The tower of our delivery robot is clad in three ABS skins, 3 mm thick and 678 mm high, with no fastener showing outside. Each needs six small attachments on its inner face: two at the roof plate, two at the middle shelf and two at the floor. At the roof an M4 screw from above holds the skin. At shelf and floor, 4 mm pegs stand up 7 mm from the plates, and the skin drops over them with 1.5 mm left below for growth when warm. Screws and pegs are all 16 mm from the skin's inner face. The roof plate's edge is 4 mm from that face. On the shelf, beside one peg of each flat skin, sits a rubber cable grommet, 30 mm across and 2 mm high above the plate; its centre is 15 mm along the skin from the peg and 27 mm from the skin's inner face. Two skins are flat there, one is bowed to a 2 m radius. Someone may pull at a skin with 50 N per attachment. That makes 18,000 a year.

One part can do all three jobs if a single hole fits both an M4 screw and a 4 mm peg. I make it 4.5 mm, 16 mm from the skin.

The shape is an angle: one leg bonded to the skin, the other lying over the plate. Stock 25 × 25 × 3 mm aluminium, sawn to 24 mm and drilled once, needs no tool even at 18,000 a year. The 3 mm leg passes the 4 mm gap at the roof's edge. Over a peg, 1.5 mm of float and 3 mm of leg leave 2.5 mm of peg standing through. The two shelf grommets sit too close to their pegs for the lug: its leg, 1.5 mm above the plate, would run 0.5 mm into the 2 mm lip, and its sawn corner would hang over the cable's opening. So I ask the shelf plate's designer to move both grommet holes 15 mm along the skin, away from the peg, which leaves 3 mm between lip and lug. The cables through them come and go on the peg's side, so I ask the wiring's designer for 20 mm more length in each.

The bonded face is 24 × 25 mm, but only 24 × 21.5 mm at the roof, where the lug stands 3.5 mm above the skin. There a 50 N pull at the leg's edge gives 0.10 MPa of tension and 0.39 MPa of peel, modest for a structural adhesive. Across 24 mm the 2 m bow departs from flat by 0.04 mm, which the glue fills, so the bowed skin takes the same piece.

The part in OpenSCAD (millimetres):

```openscad
// Skin lug.

$fn = 96;

CLEAR_M4 = 4.5;  // ISO 273 medium
LUG = 25;
LUG_L = 24;
LUG_WALL = 3;
LUG_HOLE = 16;
eps = 0.01;

module lug() {
    difference() {
        rotate([90, 0, 0])
            linear_extrude(height = LUG_L, center = true)
                union() {
                    square([LUG, LUG_WALL]);
                    square([LUG_WALL, LUG]);
                }
        translate([LUG_HOLE, 0, -eps])
            cylinder(d = CLEAR_M4, h = LUG_WALL + 2 * eps);
    }
}

lug();
```
